- Foot of a robot arm: it joins the first joint to the customer's stand. 2,000 a year.
- Datum: stand face z = 0, arm axis.
- Stand: four M8 on a 170 mm circle at 45°, two 8 mm pins on it at ±90°.
- Joint face at z = 33.3, 150 outside. A 117.9 spigot, 6.5 long, enters with an O-ring for a 118 bore. Ten M6 screws on a 131 circle enter 8.9: first at 18°, then every 36°, the last at 337°. A radial M3 screw sits 4.5 under the face at 0°.
- Power socket facing 180°, centre z = 18: 26 mm square flange, 19.6 mm body, four M2.5 on a 19.8 square. Its nose stands 21 off its seat.
- Inside: M4 earth screw at (-14, -28), M3 cable post at (-20, 9).
- When a brake slips: an overturning moment or a torque of 605 N m.
- Everything within 210 mm diameter. IP54.

The foot is a round body with a few holes, so it is turned from 6061-T6 and drilled, the socket's pocket is milled, and the whole is anodised. The coat insulates, so a 12 mm spot round the earth screw is masked and stays bare for the lug.

The barrel runs from the 118 bore to 150 outside. Its 16 mm wall leaves 3.5 mm of metal inside the M6 threads and 6.5 outside. The flange is 190 across and 13 thick. Overturning pulls two bolts with 605 / (2 x 0.12 m) = 2.5 kN each, little for an M8. The underside is relieved by 1 mm inside 140 diameter, so the foot stands on its outer ring and doesn't rock. That leaves a 5 mm floor for the earth screw and the cable post. Their threads go right through it, and the radial M3 goes through the wall below the O-ring. Dry, all three would let water in, so for IP54 the earth screw, the cable post and the radial M3 go in with thread sealant. The earth doesn't need the thread: it passes from the lug to the bare spot.

The socket needs a flat seat on a round barrel. A 28 mm square pocket gives it, 73 mm from the axis, and cuts the flange down to 4 mm there. The socket's nose then ends at 94 mm, inside the foot's own edge.

The part in build123d (millimetres):

```python
"""Base bracket."""

import math
from dataclasses import dataclass
from functools import cache
from build123d import *

SHOULDER_HEIGHT = 127.3
SLIP = 0.04  # off the diameter of a pilot or a slip seat
LEAD_IN = 0.5
BREAK = 0.3
PITCH = {2.5: 0.45, 3: 0.5, 4: 0.7, 5: 0.8, 6: 1, 8: 1.25}
HEX_HEAD = {3: (5.5, 2, 6.4, 0.5), 4: (7, 2.8, 8.2, 0.8), 6: (10, 4, 11.6, 1.6)}  # flats, height, washer, its thickness
SEAM_SCREWS = 10
SEAM_PHASE = 18  # first screw from the alignment screw
SEAM_ODD = 5  # the last screw is out of step, so that a connection goes together in one position only
SEAM_ANGLES = [SEAM_PHASE + k * 360 / SEAM_SCREWS - SEAM_ODD * (k == SEAM_SCREWS - 1) for k in range(SEAM_SCREWS)]
SPIGOT_PLAY = 0.1
MOUTH, MOUTH_ANGLE = 0.6, 30  # the bore's lead-in for the spigot's O-ring
ALIGN_DEPTH = 4.5  # alignment screw under the mating face; it goes in with thread sealant
KEYHOLE_PLAY = 0.4
FLAT_RING_T = 1.2
SLIDE_RING_T = 1


@dataclass(frozen=True)
class Seam:
    """A keyhole connection. z = 0 is the mating face, +z the keyholed side, +x the alignment screw."""

    name: str
    radius: float
    band: float
    plate: float
    screw: int
    screw_length: int
    bolt_r: float
    pilot_r: float
    dish_r: float
    twist: float
    align_length: int

    plate_r = property(lambda s: s.radius - FLAT_RING_T - SLIDE_RING_T)
    spigot_r = property(lambda s: s.pilot_r - SPIGOT_PLAY / 2)
    mouth_r = property(lambda s: s.pilot_r + MOUTH * tan(MOUTH_ANGLE))
    keyhole_d = property(lambda s: HEX_HEAD[s.screw][2] + KEYHOLE_PLAY)
    engaged = property(lambda s: s.screw_length - s.plate - HEX_HEAD[s.screw][3])
    screws = property(lambda s: [Rot(0, 0, angle) * Pos(s.bolt_r, 0) for angle in SEAM_ANGLES])
    eyes = property(lambda s: [Rot(0, 0, s.twist) * spot for spot in s.screws])


LARGE_SEAM = Seam("Large", radius=75, band=13.5, plate=5.5, screw=6, screw_length=16, bolt_r=65.5, pilot_r=59, dish_r=56, twist=10, align_length=20)
BEARING_W = 7
BEARING_H = 6
TOOTH_START = 2.5  # flexspline and wave generator behind the gear's output face
GEAR_SCREWS, FLANGE_SCREWS = 12, 16
CLIP_PLAY = 0.1  # on the width of a DIN 471 groove
RETAINER_T = 0.8
BEARING_LIP, BEARING_LIP_T = 1.8, 2  # the shoulder behind the motor's front bearing
SHAFT_SEAL_W = 5
SEAL_RELIEF = 0.1
AXLE_WALL = 1.5
AXLE_STOP = 1.5
FELT_GAP = 1.35
HUB_LENGTH = 17  # the bulkhead's hub, which reaches into the flexspline
CARRIER_T = 6
BRAKE_SEAT = 6.5
FRICTION_T = 1.5
BRAKE_RING_T = 2
LINING_T = 0.5
GLUE_LINE = 0.05
SHIM_T = 0.5
LOBE_PLAY = 0.6
SLEEVE_GAP = 1.1  # the least room between the lobes' tips and the sleeve round the motor's leads
BRAKE_SPRING_H = 1.2
SHAFT_END = 19.4
LOWER_POST, HEAT_PLATE_T, BOARD_T = 12, 2.5, 1.6
PAD_GAP = 0.8
DECK_DOWEL_ANGLES = (100, 322)
READER_T = 1
READER_GAP = 0.6
LINE_PITCH = 0.08  # what the optical reader is made for: each disc has as many lines as its track takes
RING_W = 6.5
RING_T = 6
RING_SHOULDER = 0.5
PIN_D = 5
BRAKE_PLUG_ANGLE = 162
THERMISTOR_ANGLE = 198
MOTOR_ANGLE = 240
DATA_D = 2.4
TERMINAL_H = 10
TERMINAL_PITCH = 7.5
LUG_L = 11
LUG_BARREL_D = 3.6
LUG_Z = TERMINAL_H + LUG_BARREL_D / 2  # the wire over the board
STRAP_EYE = 9
DOCK_LUGS = (((4.5, -2.5), -26), ((10, 0.8), -4))  # mouth and heading of the red and the black lug, from the tie: red is too short for black's pillar
DOCK_DATA_TURN, DATA_BEND, PHASE_SPLAY = 30, 8, 10


@dataclass(frozen=True)
class Plug:
    """A keyed, locking wire-to-board connector, to its series' sizes. The row of pins lies along y."""

    name: str
    series: str
    ways: int
    pitch: float
    amps: int
    header: tuple
    mated: float
    hole: float
    latch: float = 0  # how far it stands out; without one the plug snaps in by its ribs


THERMISTOR_PLUG = Plug("Thermistor", "JST ZH", ways=2, pitch=1.5, amps=1, header=(3.5, 4.5, 4.5), mated=5.6, hole=0.7)
BRAKE_PLUG = Plug("Brake", "JST PH", ways=2, pitch=2, amps=2, header=(4.5, 5.9, 6), mated=8, hole=0.8)
MOTOR_PLUG = Plug("Small motor", "Molex Nano-Fit", ways=3, pitch=2.5, amps=8, header=(3.5, 8.4, 9.8), mated=15.6, hole=1.2, latch=2.9)


@dataclass(frozen=True)
class Bus:
    """A gauge of the 48 V harness: red and black wire and the data cable, bunched. Its two lugs (6 wide) and its data plug (6.4 over the corners)
    are staggered, and pass the narrowest axle's bushes (8) one behind the other."""

    name: str
    wire_d: float
    amps: int
    bend: float

    lay_r = property(lambda b: (max(b.wire_d, DATA_D) + 0.1) / math.sqrt(3))  # from the bunch's middle to each wire's
    bunch_r = property(lambda b: b.lay_r + max(b.wire_d, DATA_D) / 2)
    level = property(lambda b: LUG_Z + b.lay_r / 2)  # the bunch in its tie, over the board


ARM_BUS = Bus("Large bus", wire_d=2.8, amps=30, bend=11)


@dataclass(frozen=True)
class Dock:
    """Where a harness ends on a board: its tie takes pull and twist, and behind it the wires fan out to two pillars and a socket.
    The two ends of a harness are of opposite hand."""

    bus: Bus
    place: Location  # on the board under the tie, +x toward the lugs
    hand: int

    post = property(lambda d: d.place * Pos(0, -d.hand * STRAP_EYE))
    tie = property(lambda d: d.post * Location((0, 0, TERMINAL_H), 90 * d.hand))
    terminals = property(lambda d: [d.place * Location((x, d.hand * y), d.hand * turn) * Pos(LUG_L, 0) for (x, y), turn in DOCK_LUGS])
    data_turn = property(lambda d: d.place * Location((0, d.hand * (d.bus.lay_r * cos(30) + DATA_BEND)), d.hand * DOCK_DATA_TURN) * Pos(0, -d.hand * DATA_BEND))
    socket = property(lambda d: d.data_turn * Pos(DATA_BEND, 0))


LID_FLOOR = 2
LID_GAP = 0.8


def tan(angle):
    return math.tan(math.radians(angle))


def cos(angle):
    return math.cos(math.radians(angle))


def polar(r, angle, z=0):
    return Vector(r * cos(angle), r * cos(angle - 90), z)


@dataclass(frozen=True)
class Module:
    """A joint module. z = 0 is its output face, +z the lid, +x the side port."""

    seam: Seam
    port_z: float
    port_x: float
    crotch: float
    rim: float  # the lid's seat above the port's axis
    slope: float
    lid_h: float
    lid_tilt: float
    lid_edge: float
    lid_crown: float
    post_r: float
    post_angles: tuple
    lid_wall: float
    lid_screw: int
    wall: float
    seal_w: float
    web: float
    gear_size: int
    pitch_r: float
    ring_r: float
    ring_w: float
    race_r: float
    roller: float
    race_w: float
    hat_t: float
    gear_r: float
    cam_w: float
    gear_screw: int
    gear_bolt_r: float
    gear_screw_length: int
    flange_bolt_r: float
    flange_screw_length: int
    bulkhead: float
    stator_r: float
    air_r: float
    stack: float
    end_turn: float
    journal_r: float
    key: tuple  # width, length, depth in the shaft
    clip_t: float
    clip_w: float
    clip_groove: float
    waves: int
    preload: int  # N on the motor's bearings
    brake_springs: int  # nested
    brake_load: int  # N, of each
    brake_strip: float
    axle_r: float
    axle_seat: float
    pole_pairs: int  # of the code ring's master track; its second track has one less
    pole_w: float
    carrier_angles: tuple
    pin_r: float
    deck_r: float
    port_bus: Bus
    axle_bus: Bus
    port_run: tuple  # heading of the harness from its riser to its dock, and that dock's hand
    axle_run: float
    pad_span: tuple  # the sector in which the bridges lie
    pad_screws: tuple  # radius and angle of each
    lead_pitch: float
    lead_d: float
    amps: int
    rated: int
    peak: int
    speed: int

    name = property(lambda m: m.seam.name)
    radius = property(lambda m: m.seam.radius)
    chamber_r = property(lambda m: m.radius - m.wall)
    seal_r = property(lambda m: m.gear_r + 0.5)
    gear_z = property(lambda m: m.seam.band + m.seal_w + 1)
    gear_length = property(lambda m: m.ring_w + m.race_w + m.hat_t)
    gear_back = property(lambda m: m.gear_z + m.gear_length)
    gear_grip = property(lambda m: m.race_w + m.hat_t - 0.5)
    gear_pilot_r = property(lambda m: m.pitch_r + 0.5)
    gear_holes = property(lambda m: PolarLocations(m.gear_bolt_r, GEAR_SCREWS, 180 / GEAR_SCREWS))
    flange_holes = property(lambda m: PolarLocations(m.flange_bolt_r, FLANGE_SCREWS, 180 / FLANGE_SCREWS))
    motor_z = property(lambda m: m.gear_back + m.bulkhead)
    stack_z = property(lambda m: m.motor_z + 1 + m.end_turn)
    carrier_z = property(lambda m: m.stack_z + m.stack + m.end_turn + 1)
    carrier_bolt_r = property(lambda m: (m.stator_r + m.chamber_r) / 2 - 0.25)
    bearing_r = property(lambda m: m.journal_r + BEARING_H)
    bearing_z = property(lambda m: m.motor_z - BEARING_LIP_T - BEARING_W)
    retainer_z = property(lambda m: m.bearing_z - RETAINER_T - CLIP_PLAY)  # where the grooves begin
    lip_r = property(lambda m: m.bearing_r - BEARING_LIP)
    hub_z = property(lambda m: m.motor_z - HUB_LENGTH)
    shaft_seal_r = property(lambda m: m.bearing_r + 1.5)
    shaft_seal_z = property(lambda m: m.hub_z + LEAD_IN + SHAFT_SEAL_W)
    seal_land_r = property(lambda m: m.journal_r - SEAL_RELIEF / 2)
    ball_circle_r = property(lambda m: m.journal_r + BEARING_H / 2)
    hub_r = property(lambda m: m.bearing_r + 4)
    seat_r = property(lambda m: m.journal_r - 1)  # wave generator, brake ring and encoder disc
    recess_z = property(lambda m: m.gear_z - 0.4 * m.web)  # in the output flange, for the motor shaft's nose
    nose_z = property(lambda m: m.recess_z + FELT_GAP)
    felt_bore_r = property(lambda m: m.axle_r - 0.25)
    felt_r = property(lambda m: m.seat_r + 2)
    rotor_seat_r = property(lambda m: m.journal_r + 1.75)
    cam_z = property(lambda m: m.gear_z + TOOTH_START)
    shaft_end = property(lambda m: m.carrier_z + SHAFT_END)
    brake_z = property(lambda m: m.carrier_z + BRAKE_SEAT + FRICTION_T + GLUE_LINE + LINING_T)
    brake_spring_z = property(lambda m: m.brake_z + BRAKE_RING_T + LINING_T + GLUE_LINE + FRICTION_T)
    shim_z = property(lambda m: m.brake_spring_z + BRAKE_SPRING_H + (m.brake_springs - 1) * m.brake_strip)
    brake_clip_z = property(lambda m: m.shim_z + SHIM_T)
    dowels = property(lambda m: [polar(m.post_r, angle) for angle in DECK_DOWEL_ANGLES])
    plate_z = property(lambda m: m.carrier_z + CARRIER_T + LOWER_POST)
    window_r = property(lambda m: m.journal_r + 7.5)  # in the heat plate, round the code disc
    posts = property(lambda m: [polar(m.post_r, angle) for angle in m.post_angles])
    board_screws = property(lambda m: [polar(*spot) for spot in m.pad_screws])
    board_z = property(lambda m: m.plate_z + HEAT_PLATE_T + PAD_GAP)
    board_top = property(lambda m: m.board_z + BOARD_T)
    axle_z = property(lambda m: m.recess_z - m.axle_seat)
    axle_bore_r = property(lambda m: m.axle_r - AXLE_WALL)
    boss_z = property(lambda m: m.axle_z - AXLE_STOP)
    code_ring_z = property(lambda m: m.board_top + READER_T + READER_GAP)
    ring_bore_r = property(lambda m: m.axle_r - RING_SHOULDER)
    ring_seat_r = property(lambda m: m.ring_bore_r - SLIP / 2)
    axle_length = property(lambda m: round(m.code_ring_z + RING_T - m.axle_z, 1))
    optical_r = property(lambda m: m.journal_r + 4.5)
    lines = property(lambda m: round(2 * math.pi * m.optical_r / LINE_PITCH))
    magnetic_r = property(lambda m: m.pole_pairs * m.pole_w / math.pi)
    chord_x = property(lambda m: m.stator_r + 2)  # carrier, plate and board are cut back to here for the wires
    riser_x = property(lambda m: (m.chord_x + m.chamber_r) / 2)
    port_dock = property(lambda m: Dock(m.port_bus, Location((m.riser_x, 0), m.port_run[0]) * Pos(m.port_bus.bend, 0), m.port_run[1]))
    axle_dock = property(lambda m: Dock(m.axle_bus, Rot(0, 0, m.axle_run) * Pos(m.axle_r + RING_W + 2, 0), -1))
    lobe_r = property(lambda m: m.pin_r - PIN_D / 2 - LOBE_PLAY)
    lead_r = property(lambda m: max(m.stator_r - 4.5 - m.lead_pitch / 2, m.lobe_r + SLEEVE_GAP + m.lead_slot[1] / 2))
    lead_bend = property(lambda m: 3.25 * m.lead_d)
    plugged = property(lambda m: m.amps <= MOTOR_PLUG.amps)  # the larger motors' leads end in lugs
    motor_socket = property(lambda m: Rot(0, 0, MOTOR_ANGLE) * Pos(m.lead_r - 2 * m.lead_bend, 0))
    phase_terminals = property(lambda m: [] if m.plugged else [Rot(0, 0, MOTOR_ANGLE) * Location((m.lead_r - m.lead_bend - LUG_L, k * TERMINAL_PITCH), 180 - k * PHASE_SPLAY) for k in (-1, 0, 1)])
    rim_plug_r = property(lambda m: m.deck_r - 9)
    rim_sockets = property(lambda m: [(plug, Rot(0, 0, angle) * Pos(m.rim_plug_r, 0)) for plug, angle in ((BRAKE_PLUG, BRAKE_PLUG_ANGLE), (THERMISTOR_PLUG, THERMISTOR_ANGLE))])
    lead_slot = property(lambda m: (4 * m.lead_pitch + 1, max(m.lead_pitch + 2.5, 7)))  # the motor's plug or lugs pass through
    lid_z = property(lambda m: m.port_z + m.rim + LID_GAP / cos(m.slope))

    def post_length(self, angle):
        """The standoff between board and lid, in whole millimetres."""
        floor = self.lid_z + self.lid_h - self.lid_crown - 3.5 + polar(self.post_r, angle).X * tan(self.lid_tilt)
        return round(floor - LID_FLOOR - self.board_top)


LARGE = Module(
    LARGE_SEAM, port_z=94, port_x=82, crotch=5, rim=54, slope=18,
    lid_h=31, lid_tilt=5, lid_edge=11, lid_crown=3, post_r=63, post_angles=(30, 90, 150, 210, 270, 330), lid_wall=3, lid_screw=8,
    wall=4.5, seal_w=6, web=7,
    gear_size=32, pitch_r=40.5, ring_r=55, ring_w=15, race_r=54, roller=5, race_w=24, hat_t=3, gear_r=70, cam_w=13,
    gear_screw=5, gear_bolt_r=65, gear_screw_length=35, flange_bolt_r=50, flange_screw_length=16,
    bulkhead=6, stator_r=60, air_r=38, stack=34, end_turn=5.5, journal_r=17.5, key=(4, 10, 2.5), axle_r=11, axle_seat=15, pole_pairs=32, pole_w=1.5,
    clip_t=1.5, clip_w=3.7, clip_groove=0.85, waves=4, preload=130, brake_springs=3, brake_load=100, brake_strip=0.4,
    carrier_angles=(60, 135, 225, 300), pin_r=44, deck_r=68.5, port_bus=ARM_BUS, axle_bus=ARM_BUS, port_run=(190, 1), axle_run=35,
    pad_span=(193, 287), pad_screws=((31, 193), (53, 218), (53, 262), (31, 287)), lead_pitch=5.08, lead_d=2.8,
    amps=30, rated=260, peak=330, speed=120)
FOOT_R, FOOT_T, FOOT_BOLT_R, FOOT_HOLE_D = 95, 13, 85, 8.5
FOOT_PIN_D, FOOT_PIN_DEPTH, FOOT_RELIEF_R, FOOT_RELIEF, FOOT_FLOOR = 8, 8, 70, 1, 6
BASE_H = SHOULDER_HEIGHT - LARGE.port_z
BASE_SOCKET_D = 20
BASE_SOCKET_Z = 18
BASE_SOCKET_SEAT = 73
BASE_POCKET = 28
BASE_POCKET_R = 4.5
M23_FLANGE_T = 3
M23_HOLE_SPAN = 19.8
M23_SCREW = 2.5
M23_SCREW_LENGTH = 8
EARTH_AT = (-14, -28)
FOOT_DOCK = Dock(ARM_BUS, Location((-20, 0, FOOT_FLOOR + LOWER_POST - TERMINAL_H), 180), 1)  # only its tie, on a standoff
ON_FLOOR = (Align.CENTER, Align.CENTER, Align.MIN)
HANGING = (Align.CENTER, Align.CENTER, Align.MAX)


def outline(*corners, plane=Plane.XZ):
    """A polygon, by default a half section for a revolve. A third number breaks that corner: a chamfer, or if negative a radius."""
    with BuildSketch(plane) as sketch:
        Polygon(*[corner[:2] for corner in corners], align=None)
        for u, v, size in (corner for corner in corners if len(corner) == 3):
            vertex = sketch.vertices().sort_by_distance((u, v, 0))[0]
            if size > 0:
                chamfer(vertex, size)
            else:
                fillet(vertex, -size)
    return sketch.sketch


def thread_depths(d, engaged):
    """How deep tap and drill go for a screw that enters so far."""
    return round(engaged + 1.5 * PITCH[d] + 0.1, 1), round(engaged + 3 * PITCH[d] + 0.2, 1)


@cache
def tapped_hole(d, engaged):
    """A blind tapped hole from z = 0 downward."""
    tap, drill = thread_depths(d, engaged)
    core = (d - PITCH[d]) / 2
    with BuildPart() as hole:
        revolve(outline((0, 0), (0, -drill - core * tan(20)), (core, -drill), (core, -tap), (d / 2, -tap), (d / 2, 0)))
    return hole.part


@cache
def seam_holes(s):
    """The tapped side of a connection: ten screw holes and the alignment screw's."""
    with BuildPart() as holes:
        with Locations(*s.screws):
            add(tapped_hole(s.screw, s.engaged))
        with BuildSketch(Plane.YZ.offset(s.pilot_r - 1)):
            with Locations((0, -ALIGN_DEPTH)):
                Circle(1.5)
        extrude(amount=s.radius - s.pilot_r + 1.5)
    return holes.part


BASE_SOCKET = Plane((-BASE_SOCKET_SEAT, 0, BASE_SOCKET_Z), x_dir=(0, 1, 0), z_dir=(-1, 0, 0))
M23_HOLES = list(GridLocations(M23_HOLE_SPAN, M23_HOLE_SPAN, 2, 2))


@cache
def make_base_bracket():
    s = LARGE_SEAM
    with BuildPart() as base:
        revolve(outline(
            (0, FOOT_RELIEF), (FOOT_RELIEF_R, FOOT_RELIEF), (FOOT_RELIEF_R, 0), (FOOT_R, 0, LEAD_IN), (FOOT_R, FOOT_T, 1), (s.radius, FOOT_T, -0.8),
            (s.radius, BASE_H, BREAK), (s.mouth_r, BASE_H), (s.pilot_r, BASE_H - MOUTH), (s.pilot_r, FOOT_FLOOR, -2), (0, FOOT_FLOOR)))
        with PolarLocations(FOOT_BOLT_R, 4, 45):
            Hole(FOOT_HOLE_D / 2)
        with PolarLocations(FOOT_BOLT_R, 2, 90):
            Cylinder(FOOT_PIN_D / 2, FOOT_PIN_DEPTH, align=ON_FLOOR, mode=Mode.SUBTRACT)
        with Locations((0, 0, BASE_H)):
            add(seam_holes(s), mode=Mode.SUBTRACT)
        with BuildSketch(BASE_SOCKET):
            RectangleRounded(BASE_POCKET, BASE_POCKET, BASE_POCKET_R)
        extrude(amount=FOOT_R - BASE_SOCKET_SEAT, mode=Mode.SUBTRACT)
        with Locations(BASE_SOCKET.location):
            Cylinder(BASE_SOCKET_D / 2, BASE_SOCKET_SEAT - s.pilot_r + 1, align=HANGING, mode=Mode.SUBTRACT)
            with Locations(*M23_HOLES):
                add(tapped_hole(M23_SCREW, M23_SCREW_LENGTH - M23_FLANGE_T), mode=Mode.SUBTRACT)
        with Locations(EARTH_AT):  # this thread and the cable post's go through the floor: thread sealant in both
            Hole(2)
        with Locations(FOOT_DOCK.post):
            Hole(1.5)
    return base.part


result = make_base_bracket()
```
